Each cassette port needs a housing over its pillars and circuit board; 100 a year. Datum is the deck under the wafer's centre, +y toward the robot.

Pillars end at z = 62, at (±100, 49) and (0, -138). On each, one hold-down and two levelling screws need an 11.2 mm radius. They carry a locating plate, whose underside is at z = 65, with M4 threads at (±55, -85). The plate takes the cassette's weight and moves a little when levelled.

Sensors with 8 mm bodies hang from it at (0, 0), (0, -45) and (25, 55). A 16 mm push button goes at (90, -127). A laser sensor stands against the rear, at y = 70, with M3 threads at x = ±12, z = 50; its cable enters at z = 28 through a grommet for a 7.5 mm hole.

A separate plate, 243.4 mm wide, closes the front at y = -157. It is screwed to two more pillars of the same height, 20 mm square, at (±110, -145). At the rear, the housing stands between posts 268 mm apart. Cleanroom, wiped daily.

The locating plate must be free to level, so the cover hangs from it and touches neither pillars nor deck. Two 4.5 mm holes take M4 screws from below. The roof's underside is 1 mm above the pillars and the walls end 0.5 mm above the deck.

It is one piece of 2 mm 5052-H32, which bends well at an inner radius of one thickness. It is laser-cut, folded down at both sides and the rear, welded at both rear corners, and powder coated. At 248 mm wide it leaves 10 mm to each post. The front stays open for its own plate. Walls no longer than their bends would leave both rear corners open by 4.2 mm over the height of the walls, where wiping fluid gets in to the circuit board and cloths catch. So below the bends the side walls run on to y = 70 and the rear wall to x = ±121.5, which leaves a seam of 0.5 mm. Both corners are welded shut, seam and the notch between the bends alike, and dressed flush before coating. The model shows the folded sheet, without the weld.

Three 24 mm windows let the levelling and hold-down screws through with 0.8 mm to spare, so the cassette's weight never passes through the sheet. The sensors have 9 mm holes and the button one of 16.2 mm.

The rear wall carries the laser sensor on two 3.4 mm holes, with a 7.5 mm hole below them for its cable.

The model, in CadQuery:

```python
"""Pedestal cover."""

import cadquery as cq

PANEL_GROMMET = 7.5
PILLAR_H = 63
JACK_WINDOW = 24
PED_W, PED_FRONT, PED_REAR, PED_T = 248, -157, 70, 2
PED_H = PILLAR_H + PED_T
NEST_PILLARS = [(-100, 49), (100, 49), (0, -138)]
CROSSBARS = (0, -45)  # where the 150 and the 200 mm cassette stand
COVER_SCREWS = [(-55, -85), (55, -85)]
PORT_SENSORS = [(0, y) for y in CROSSBARS]
EYE_SCREWS = [(x, 50) for x in (-12, 12)]
EYE_WAY = (0, 28)
FAR_EYE = (25, 55)  # its laser beam sees any 200 mm wafer that has slid out
LOAD_BUTTON = (90, -127)
CLEARANCE = {3: 3.4, 4: 4.5, 5: 5.5, 6: 6.6, 8: 9}


def fold(plane, start, length, t, leg):
    """A flange on the edge from start along the plane's normal, bent down with an inner radius of t; it stands 2 t further out."""
    k = 0.5 ** 0.5
    return (
        cq.Workplane(plane, origin=start)
        .threePointArc((2 * t * k, 2 * t * (k - 1)), (2 * t, -2 * t))
        .lineTo(2 * t, -leg)
        .lineTo(t, -leg)
        .lineTo(t, -2 * t)
        .threePointArc((t * k, t * (k - 2)), (0, -t))
        .close()
        .extrude(length)
    )


def block(x, y, z):
    """A box between the limits x, y and z."""
    size = [b - a for a, b in (x, y, z)]
    return cq.Workplane("XY").box(*size, centered=False).translate((x[0], y[0], z[0]))


x, y = PED_W / 2 - 2 * PED_T, PED_REAR - 2 * PED_T
wall = (0.5, PED_H - 2 * PED_T)

# below the bends the walls run on to the corner; seam and notch are welded shut and dressed before coating
side = fold("XZ", (x, y - 1, PED_H), y - 1 - PED_FRONT, PED_T, PED_H - 0.5).union(
    block((x + PED_T, x + 2 * PED_T), (y - 1, PED_REAR), wall)
)
rear_end = block((x - 1, x + PED_T - 0.5), (PED_REAR - PED_T, PED_REAR), wall)

cover = (
    block((-x, x), (PED_FRONT, y), (PILLAR_H, PED_H))
    .union(side)
    .union(side.mirror("YZ"))
    .union(fold("YZ", (1 - x, y, PED_H), 2 * (x - 1), PED_T, PED_H - 0.5))
    .union(rear_end)
    .union(rear_end.mirror("YZ"))
)

cover = (
    cover.copyWorkplane(cq.Workplane("XY", origin=(0, 0, PED_H)))
    .pushPoints(NEST_PILLARS)
    .hole(JACK_WINDOW, PED_T)
    .pushPoints(COVER_SCREWS)
    .hole(CLEARANCE[4], PED_T)
    .pushPoints(PORT_SENSORS + [FAR_EYE])
    .hole(CLEARANCE[8], PED_T)
    .pushPoints([LOAD_BUTTON])
    .hole(16.2, PED_T)
)

# drilled from the inner face of the rear wall
cover = (
    cover.copyWorkplane(cq.Workplane("XZ", origin=(0, PED_REAR - PED_T, 0)))
    .pushPoints(EYE_SCREWS)
    .hole(CLEARANCE[3], PED_T)
    .pushPoints([EYE_WAY])
    .hole(PANEL_GROMMET, PED_T)
)

result = cover
```
